Technicians reach a control board's programming pads through an opening in a drone's deck, 16 mm long and 14 mm wide, which needs a removable lid against dust; 150 lids are needed a year. Taking the point on the deck 1 mm ahead of the opening's centre as datum, y pointing aft, there are M2 threads in the deck at (±11.5, ±9.25), and two 3 mm light pipes come up through the lid at (0, 1.5) and (11.5, 2). Screw heads 5.7 mm across stand at (±19, 13.5), other fittings leave 20 mm ahead and aft of the datum, and the deck is 45 mm wide.

A small flat lid with no real load suits PA12 powder printing at this volume.

The plate is 1.5 mm thick and 29 mm wide, enough to surround the four screws, whose 2.4 mm holes leave room for printing error. It runs from 12.5 mm ahead of the datum to a blunt point 17 mm aft, and so covers the opening with a margin all round.

Two panels on top are raised by 0.8 mm. The middle light pipe comes up through the larger one, the other through the plain plate beside it. Both holes are 3.4 mm, a loose fit for bonding the 3 mm pipes.

CAD program (build123d, mm):

```python
"""Service cover."""

from build123d import *

CORNERS = [(1, -1), (-1, -1), (-1, 1), (1, 1)]
PRINTED_M2 = 2.4
PRINTED_M3 = 3.4


def four(x, y, about=0):
    """Four points round a place on the centre line."""
    return [(sx * x, about + sy * y) for sx, sy in CORNERS]


def whole(half):
    """An outline from its right half, front to back."""
    return [*half, *[(-x, y, r) for x, y, r in reversed(half) if x]]


SERVICE_T = 1.5
SERVICE_HOLES = four(11.5, 9.25)
SERVICE_OUTLINE = whole([(14.5, -12.5, 3), (14.5, 13.5, 6), (4, 13.5, 0), (0, 17, 0)])
LAMPS = [(0, 1.5), (11.5, 2)]
LAMP_SEATS = (SERVICE_T + 0.8, SERVICE_T)


def outline(corners, plane=Plane.XY):
    """A face through corners (x, y) or (x, y, radius)."""
    turn = sum(a[0] * b[1] - b[0] * a[1] for a, b in zip(corners, [*corners[1:], corners[0]]))
    with BuildSketch(plane) as sketch:
        Polygon(*[c[:2] for c in (corners if turn > 0 else corners[::-1])], align=None)
        for x, y, radius in (c for c in corners if len(c) > 2 and c[2]):
            fillet(sketch.vertices().sort_by_distance((x, y, 0))[0], radius)
    return sketch.sketch


with BuildPart() as part:
    extrude(outline(SERVICE_OUTLINE), SERVICE_T)
    with BuildSketch(Plane.XY.offset(SERVICE_T)):
        with Locations((0, 4)):
            RectangleRounded(16, 13, 2)
        with Locations((0, -7.5)):
            RectangleRounded(14, 4, 1)
    extrude(amount=LAMP_SEATS[0] - SERVICE_T)
    with Locations(*SERVICE_HOLES):
        Hole(PRINTED_M2 / 2)
    with Locations(*LAMPS):
        Hole(PRINTED_M3 / 2)

result = part.part
```
